- Keeps cardboard dust out of a robot joint, between a cast housing and its plastic cap.
- Datum: the joint's axis. Seen along it, the housing's rim is a circle of 184 mm drawn out to a back 132 mm behind the axis. The back has a radius of 184 mm, and its corners have 46 mm, centred 81 mm behind and 36.8 mm to each side.
- The joint face is tilted 10° from front to back, so it is longer than this view by 1/cos 10°.
- The housing's rim is 7 mm wide and the cap's edge 3 mm, flush outside at the back and about 1 mm further in at the front.
- Four M4 screws pass through, in the same view 48.5 mm in front and 69.2 mm to each side, and 103.1 mm behind and 68.3 mm to each side. Round each screw the housing has a boss 11 mm wide and the cap a solid pad 14 mm wide, both joined to the wall.
- Closed gap: 1.2 mm. The cap is opened for service.
- 300 a year.

A flat face with a 1.2 mm gap suits a flat gasket. I cut it from 1.5 mm NBR sheet, so the cap squeezes it by a fifth, which takes up unevenness in a moulded edge without bowing the cap between its four screws. Laser cutting needs no die at 300 a year.

The outline is stretched along the tilt, because a gasket cut to the plain view would be about 3.5 mm short. At front and back it is cut 0.3 mm inside the housing's edge. The front curve is moved along and not stretched, so about 60° to each side of the front the gasket comes level with the edge, at most 0.05 mm outside. Squeezed rubber also swells: under the cap's 3 mm edge 0.3 x 3 = 0.9 mm² moves aside, about 0.4 mm each way, so at the back some 0.1 mm can show past the casting, and about 0.4 mm where the gasket is level with the edge. Beside the screws the cap's pads squeeze the band's full width, 0.3 x 7.2 = 2.2 mm², and there about 0.9 mm can show. None of this harms the seal. The band is 7.2 mm wide. That covers the rim and gives the cap's 3 mm edge room to sit off centre.

The screws stand at the band's inner edge. Round eyes of 10.4 mm carry the seal round them, with 4.9 mm holes that clear M4, so the screws keep the gasket in place.

The model, in build123d:

```python
"""Large cap gasket."""

import math
from functools import cache
from types import SimpleNamespace as Sizes
from build123d import *

BIG_KIT = Sizes(name="Large", tube=28.575, tube_wall=1.6, tube_fit=28, shaft_bore=31.75, hub_seat=38, brake=104, brake_h=30, brake_nm=6, brake_g=950,
                pcd=92, screw=4, brake_screw=30, top_screw=10, ring=58, low_spacer=20, high_spacer=20, board=124, board_bore=36, retainer=3.04,
                nose=35, nose_seal=45, encoder_hub=35, drum=48, leaf_r=33, leaf=1.5, core=4.2, pole_pitch=11, lead=5, window=20, plug_r=50, plug_h=13, dowel=5, dowel_l=20)
SMALL_KIT = Sizes(name="Small", tube=14.287, tube_wall=1.2, tube_fit=14, shaft_bore=15.875, hub_seat=22, brake=60, brake_h=16, brake_nm=1.2, brake_g=190,
                  pcd=52, screw=3, brake_screw=16, top_screw=8, ring=33, low_spacer=10, high_spacer=12, board=72, board_bore=18, retainer=2.28,
                  nose=20, nose_seal=28, encoder_hub=17, drum=26, leaf_r=18, leaf=1, core=2.1, pole_pitch=5, lead=3.5, window=11, plug_r=28, plug_h=10, dowel=3, dowel_l=12)
SEAM_SLANT = 10
GASKET_SHEET = 1.5
BEARING_W = 7
SPRING_GAP = 0.8
BOARD_T = 1.6
READER_T = 2
TUBE_SEAT = 1.5
HEAT_PLATE_T = 7.94
GAP_PAD_T = 2.4


def joint_size(**sizes):
    """A joint's sizes, with the levels that follow from them."""
    j = Sizes(**sizes)
    j.neck = j.barrel - 2                              # branch, and the band of the output flange
    j.gear_face = j.end + j.gear_ring + j.gear_sunk    # the flexspline's flange
    j.spline_face = j.gear_face - j.gear_h
    j.shoulder = j.gear_face + j.plate
    j.dowel_tip = j.gear_face - j.hat + 0.5
    j.dowel_hole = j.dowel_tip + j.kit.dowel_l + 1 - j.shoulder
    j.stack_low = j.shoulder + 4 + j.winding
    j.stack_top = j.stack_low + j.stack
    j.web = j.stack_top + j.winding + 4
    j.pad = j.web + BEARING_W + SPRING_GAP + j.web_lip  # the brake's seat
    j.sleeve = j.stator + 2 * j.wall + 2
    j.brake_top = j.pad + j.kit.brake_h
    j.board_z = j.brake_top + READER_T + j.kit.low_spacer
    j.reader_z = j.board_z + BOARD_T + j.kit.high_spacer
    j.retainer_z = j.reader_z + READER_T
    j.ledge = j.board_z - GAP_PAD_T - HEAT_PLATE_T
    j.tube_low = j.spline_face - j.flange_web + TUBE_SEAT
    j.tube_top = j.retainer_z + j.kit.retainer + 3
    return j


LARGE = joint_size(name="Large", kit=BIG_KIT, barrel=184, back=132, top=147, seam=82, step=-65, end=-120, band_end=-143, branch=132, wall=7,
                   cap_wall=3, cap_round=12, cap_screw=4, cap_len=16, fins=9, fin=2.2, spigot=166, spigot_h=22, radial=6, radial_len=20, radials=16, radial_at=9.5, cord=2,
                   # inside
                   gear_size=40, ratio=160, gear=170, gear_ring=33, gear_sunk=1, gear_h=51, gear_pcd=158, spline=144, spline_pcd=122, cup=100, hat=5,
                   gear_screw=6, gear_screws=12, gear_len=50, spline_screws=16, spline_len=30, gear_g=5100, plate=8, flange_web=20,
                   stator=115, stator_bore=72, stack=50, winding=9, magnet_seat=57, motor_g=2200, watts=1750, web_lip=4.2, branch_bore=161, bore_start=23, cap_blend=1,
                   journal=50, bearing=65, bearing_name="6810", snap_ring=(49, 2.3, 1.5), waves=7, cam_seat=46, bundle=12, rated=586, peak=841, speed=120)
MEDIUM = joint_size(name="Medium", kit=BIG_KIT, barrel=160, back=116, top=130, seam=72, step=-58, end=-105, band_end=-123, branch=112, wall=6,
                    cap_wall=3, cap_round=10, cap_screw=4, cap_len=16, fins=0, spigot=144, spigot_h=20, radial=5, radial_len=16, radials=16, radial_at=8.5, cord=2,
                    # inside
                    gear_size=32, ratio=160, gear=142, gear_ring=28, gear_sunk=1, gear_h=43, gear_pcd=132, spline=122, spline_pcd=100, cup=80, hat=4,
                    gear_screw=5, gear_screws=12, gear_len=45, spline_screws=16, spline_len=25, gear_g=3000, plate=7, flange_web=17,
                    stator=94, stator_bore=60, stack=36, winding=8, magnet_seat=47, motor_g=1150, watts=950, web_lip=4.2, branch_bore=134, bore_start=40, cap_blend=1,
                    journal=40, bearing=52, bearing_name="6808", snap_ring=(39, 2.3, 1.5), waves=6, cam_seat=38, bundle=7.6, rated=281, peak=484, speed=120)
SMALL = joint_size(name="Small", kit=SMALL_KIT, barrel=98, back=67, top=83, seam=43, step=-46, end=-54, band_end=-74, branch=64, wall=4.5,
                   cap_wall=2.5, cap_round=5, cap_screw=3, cap_len=12, fins=9, fin=1.4, spigot=86, spigot_h=13, radial=4, radial_len=10, radials=12, radial_at=6, cord=1.5,
                   # inside
                   gear_size=20, ratio=120, gear=90, gear_ring=19, gear_sunk=0, gear_h=29, gear_pcd=84, spline=70, spline_pcd=62, cup=50, hat=3,
                   gear_screw=3, gear_screws=12, gear_len=30, spline_screws=16, spline_len=20, gear_g=810, plate=5, flange_web=13,
                   stator=68, stator_bore=42, stack=15, winding=5, magnet_seat=32, motor_g=270, watts=300, web_lip=2.2, branch_bore=76, bore_start=24.5, cap_blend=0.7,
                   journal=25, bearing=37, bearing_name="6805", snap_ring=(24.5, 1.5, 1.2), waves=4, cam_seat=22, bundle=7.6, rated=64, peak=113, speed=180)
CLEAR = {3: 3.4, 4: 4.5, 5: 5.5, 6: 6.6, 8: 9, 10: 11, 12: 13.5, 16: 17.5}


def polar(r, degrees):
    return r * math.cos(math.radians(degrees)), r * math.sin(math.radians(degrees))


def bulge_circles(j):
    """The round corner of the bulge (x, y, radius), and the radius of its back."""
    corner, back_r, y = 0.25 * j.barrel, 1.0 * j.barrel, 0.2 * j.barrel
    return back_r - j.back - math.sqrt((back_r - corner) ** 2 - y * y), y, corner, back_r


def bulge_outline(j, inset=0.0, z=0.0, stretch=0.0):
    """The barrel's circle drawn out to a rounded back."""
    cx, cy, corner, back_r = bulge_circles(j)
    r, centre, back_centre = j.barrel / 2, Vector(cx - stretch, cy), Vector(back_r - j.back - stretch, 0)
    side = math.degrees(math.atan2(centre.Y, centre.X) - math.acos((r - corner) / centre.length))
    rear = math.degrees(math.atan2(cy, centre.X - back_centre.X))
    upper = [Vector(polar(r - inset, side)), *(centre + Vector(polar(corner - inset, a)) for a in (side, (side + rear) / 2, rear))]
    lower = [Vector(p.X, -p.Y) for p in upper]
    edges = [Edge.make_three_point_arc(lower[0], (r - inset, 0), upper[0]), Edge.make_line(*upper[:2]), Edge.make_three_point_arc(*upper[1:]),
             Edge.make_three_point_arc(upper[3], (inset - j.back - stretch, 0), lower[3]), Edge.make_three_point_arc(*lower[:0:-1]), Edge.make_line(*lower[1::-1])]
    return Pos(0, 0, z) * Face(Wire(edges))


def cap_screw_places(j):
    """(x, y, the way out through the wall) for the cap's four screws."""
    cx, cy, corner, _ = bulge_circles(j)
    inset = 2 * j.cap_screw - 0.5
    front, rear = Vector(polar(j.barrel / 2 - inset, 55)), Vector(cx, cy) + Vector(polar(corner - inset, 125))
    return [(p.X, side * p.Y, side * way) for p, way in ((front, 55), (rear, 125)) for side in (1, -1)]


@cache
def make_cap_gasket(name):
    """Drawn flat and as cut: x runs to the front along the tilted face, z stands square to it, and z = 0 lies on the housing. The cap squeezes it by a fifth"""
    j = JOINT_SIZES[name]
    longer = 1 / math.cos(math.radians(SEAM_SLANT))
    shift, stretch = (longer - 1) * j.barrel / 2, (longer - 1) * (j.back + j.barrel / 2)
    with BuildPart() as gasket:
        with BuildSketch():
            with Locations((shift, 0)):
                add(bulge_outline(j, 0.3, stretch=stretch))
                add(bulge_outline(j, j.wall + 0.5, stretch=stretch), mode=Mode.SUBTRACT)
            with Locations(*[(x * longer, y) for x, y, _ in cap_screw_places(j)]):
                Circle(j.cap_screw + 1.2)
                Circle(CLEAR[j.cap_screw] / 2 + 0.2, mode=Mode.SUBTRACT)
        extrude(amount=GASKET_SHEET)
    return gasket.part


JOINT_SIZES = {j.name: j for j in (LARGE, MEDIUM, SMALL)}

result = make_cap_gasket('Large')
```
